An operator's panel hangs from a swinging arm, and the arm stands on the roof of a control cabinet. Design that roof. Positions run from the cabinet's front corner, along the front and then back.
- Cabinet: 790 wide, 240 deep, walls of 2 mm sheet at both sides and back, and a rail along the front.
- Arm base: 114 mm square, centred at (105, 160), four M8 bolts on a 90 mm square; cables drop through its middle in a grommet that needs a 40 mm hole.
- The machine frame runs above the front edge: two M8 ties at (120, 40) and (670, 40).
- Load: panel and arm give 72 N m toward the front, and someone leaning on the panel adds 150.
- 30 a year.

A sheet roof with a stiffener under the arm would be lighter, but it means more pieces and more welds inside a cabinet. One flat plate is simpler: S235, 790 x 240 x 8, laser cut with all its holes and welded to walls and front rail.

The leaning operator sets the 8 mm. The moment is 222 N m, held between the front and the back wall, 240 apart. The plate bends most at the base's front bolts, 115 from the front: 222 x 115 / 240 = 106 N m. Over the base's width less two 9 mm holes that is 106 N m on 96 x 8² / 6 = 1,024 mm³, or 104 MPa. A 4 mm plate would see 416 MPa and bend for good.

There is a 40 mm hole for the grommet, four 9 mm holes round it for the base, and two more near the front for the ties to the machine frame. Its edges are broken before coating.

The part in FreeCAD (millimetres):

```python
"""Packer cabinet roof. The origin is the cabinet's front corner at its foot, so the plate's underside lies at z = 1510."""

import FreeCAD as App
import Part
from FreeCAD import Vector


def both(half, middle=0):
    return (middle - half, middle + half)


Z = Vector(0, 0, 1)
CLEAR = {4: 4.5, 5: 5.5, 6: 6.6, 8: 9, 10: 11}  # clearance hole for each screw; all are set with medium thread lock
EDGE_BREAK = 0.3
PACKER_D = 1300
POST = 80
CABINET_BOLT_XS = (200, 750)
PACKER_CABINET = (790, 240, 1512)
PACKER_ROOF_T = 8
PENDANT_AT = (765, 1140)
PENDANT_BOLTS = 45


def grid(xs, ys, z):
    return [(x, y, z) for x in xs for y in ys]


def holes(d, points, depth):
    return [Part.makeCylinder(d / 2, depth, Vector(*point), Z) for point in points]


def break_edges(sheet):
    """Breaks the outline of a piece of flat sheet on both faces."""
    box = sheet.BoundBox
    rims = [
        e for e in sheet.Edges
        if len(e.Vertexes) == 2
        and min(abs(e.CenterOfMass.z - box.ZMin), abs(e.CenterOfMass.z - box.ZMax)) < 0.01
    ]
    return sheet.makeChamfer(EDGE_BREAK, rims)


size = PACKER_CABINET
pendant = (POST + PACKER_CABINET[0] - PENDANT_AT[0], PACKER_D - PENDANT_AT[1])
t = PACKER_ROOF_T

w, d, h = size
roof = Part.makeBox(w, d, t, Vector(0, 0, h - 2))
roof = roof.makeFillet(2, [e for e in roof.Edges if abs(e.CenterOfMass.z - (h - 2 + t / 2)) < 0.01])

cuts = holes(40, [(*pendant, h - 2)], t)
cuts += holes(CLEAR[8], grid([POST + w - x for x in CABINET_BOLT_XS], [POST / 2], h - 2), t)  # ties to the top rail
cuts += holes(CLEAR[8], grid(both(PENDANT_BOLTS, pendant[0]), both(PENDANT_BOLTS, pendant[1]), h - 2), t)
roof = roof.cut(cuts)
roof = break_edges(roof)

result = roof
Part.show(result)
```
